- The moving part of a battery's relief valve. It shuts a nozzle, lets gas out under pressure and closes again against air.
- Datum: top of the nozzle, mm.
- The nozzle is 11 across outside with a 7.4 bore. Its outer wall runs down 5.5 to a floor.
- A fixed pin ends 1.3 above the nozzle.
- Must open well before 20 kPa, yet stay shut at rest with no other spring.
- Acid vapour and hydrogen, winter cold and engine-bay heat, for the life of the battery.
- 3,000,000 a year.

With no other spring allowed, the rubber's own stretch has to do the work, so the part is a cup that grips the nozzle's outside. EPDM stands acid and weather, and a soft grade, 40 Shore A, seals on a moulded surface.

The bore is 10.4, so it is stretched by 0.6, or 5.8%. With a modulus of about 1.6 MPa and a 0.8 wall, gas lifts it at 1.6 × 0.058 × 0.8 / 5.5 = 0.013 MPa, or 13 kPa. Bore and wall both act directly on that figure, so their tolerances matter most.

The cup grips 4.5 of the nozzle and stays 1 clear of the floor, where the gas comes out. Its end is 0.8 thick, which leaves 0.5 below the pin. It is pressed and cured, parted at the open end to keep flash off the bore.

The model, in CadQuery:

```python
"""Valve rubber. 40 Shore A, drawn as moulded, 0.6 under the nozzle: its own stretch shuts the valve up to about 13 kPa.
The origin is in the middle of the open end, 4.5 below the top of the nozzle; the closed end is up."""

import cadquery as cq

RUBBER_BORE, RUBBER_T, RUBBER_DEPTH = 10.4, 0.8, 4.5

result = (
    cq.Workplane("XY")
    .circle(RUBBER_BORE / 2 + RUBBER_T)
    .extrude(RUBBER_DEPTH + RUBBER_T)
    .faces(">Z")
    .edges()
    .fillet(0.5)
    .cut(cq.Workplane("XY").circle(RUBBER_BORE / 2).extrude(RUBBER_DEPTH))
)
```
